- Front wall of the machine bay under a refrigerator. Room air must pass through the condenser, not round it.
- It also braces the bay's open front against sway: 150 N sideways at the roof, from a pull on the open door.
- Datum: middle of the cabinet's face, on top of the base pan.
- Two corner posts, faces flush with the datum plane, have 3.2 mm pilot holes at y = ±369, z = 23.5 and 253.5. The roof's front flange starts at z = 278.5, with pilot holes at y = ±320, z = 286.5.
- Condenser: 10 mm behind the plane, y = -98 to 142, z = 20 to 260; air passage y = -89 to 133, z = 30 to 250.
- A removable grille in front needs two M4 threads at y = ±200, z = 260.5.
- Room: cabinet 762 mm wide; hinge bracket above z = 313; the base pan's upstand 38 mm in front.
- Dry, dusty room air. 2,000 a year.

One flat sheet can do both jobs, as a wall for the air and as a shear panel between the posts.

- **Galvanised steel, 1.21 mm, laser cut with one bend.** It is hidden behind the grille in dry air, so it needs no paint.
- **Bracing.** 150 N at 278 mm height is 42 N m. Over posts 738 mm apart that is 57 N up on one side and down on the other, which the screws carry easily. Six 4.8 mm clearance holes match the pilot holes.
- **Opening, 222 x 220 mm**, the size of the condenser's air passage and in line with it, with its lower edge at z = 30. An opening as wide as the condenser, 240 x 230 mm, would leave a seal no rim to press on at the sides, and the 10 mm gap behind the sheet would let air round the condenser's sides and top through about 70 cm², an eighth of that opening.
- **Foam strip**, soft, 10 mm wide and 12 mm thick, glued round the opening on the sheet's back. The condenser's rim squeezes it to 10 mm, which closes the gap. The foot has 8 mm of room behind the upstand, so the sheet is lowered about 4 mm forward of its place, where the strip clears the condenser, and then pushed back.
- **Foot.** The sheet under the opening is a band only 30 mm high. A 30 mm foot, folded forward onto the base pan, stiffens it and stays clear of the upstand.
- **Top edge** laps the roof's flange by 15 mm, for the upper screws.
- **Two 5.4 mm holes** take clinch nuts for the grille, as 1.21 mm of sheet is too thin for a lasting M4 thread.

CAD program (FreeCAD, mm):

```python
"""Baffle. The origin is on the floor, under the middle of the cabinet's face; the top of the base pan is at z = FLOOR."""

import FreeCAD as App
import Part
from FreeCAD import Vector

HALF = 381
TRIM = 0.91
PANEL = 1.21
PLATE = 1.52
FRAME = 340
DECK = 380
POST_Y = HALF - 12
POST_Z = (125, 355)
CASTOR_H = 80
RAIL_H = 20
BASE = CASTOR_H + RAIL_H
FLOOR = BASE + PLATE
UNIT_Y = 22
UNIT_W = 320
UNIT_H = 260
LOUVRE_Z = 125
LOUVRE_PITCH = 68
LOUVRE_H = 39
CLEAR = 4.8
CLINCH_HOLE = 5.4
X = Vector(1, 0, 0)
SIDES = (-1, 1)

BAFFLE_SCREWS = [Vector(PANEL, s * y, z) for s in SIDES for y, z in [(FRAME - 20, DECK + 8), *[(POST_Y, z) for z in POST_Z]]]
GRILLE_SCREWS = [Vector(PANEL + TRIM, s * 200, LOUVRE_Z + 3 * LOUVRE_PITCH + LOUVRE_H - 6) for s in SIDES]


def pierce(shape, places, d, reach=6):
    return shape.cut([Part.makeCylinder(d / 2, 2 * reach, p - X * reach, X) for p in places])


def round_bend(shape, x, z, radius):
    """Round the edge that runs along y through x, z."""
    corner = Vector(x, 0, z)
    edges = [e for e in shape.Edges if (e.CenterOfMass - corner).Length < 0.01]
    return shape.makeFillet(radius, edges)


section = [
    (0, DECK + 15),
    (0, FLOOR),
    (30, FLOOR),
    (30, FLOOR + PANEL),
    (PANEL, FLOOR + PANEL),
    (PANEL, DECK + 15),
    (0, DECK + 15),
]
profile = Part.makePolygon([Vector(x, 4 - HALF, z) for x, z in section])
baffle = Part.Face(profile).extrude(Vector(0, 2 * (HALF - 4), 0))

# Inner radius: the sheet's thickness
baffle = round_bend(baffle, 0, FLOOR, 2 * PANEL)
baffle = round_bend(baffle, PANEL, FLOOR + PANEL, PANEL)

# As large as the condenser's air passage; a foam strip glued round it on the back presses on the condenser's rim
width, height = UNIT_W - 98, UNIT_H - 40
window = Part.makeBox(
    PANEL, width, height,
    Vector(0, UNIT_Y - width / 2, FLOOR + UNIT_H / 2 + 10 - height / 2),
)
window = window.makeFillet(6, [e for e in window.Edges if abs(e.Length - PANEL) < 0.01])
baffle = baffle.cut(window)

baffle = pierce(baffle, BAFFLE_SCREWS, CLEAR)
baffle = pierce(baffle, GRILLE_SCREWS, CLINCH_HOLE)

result = baffle
Part.show(result)
```
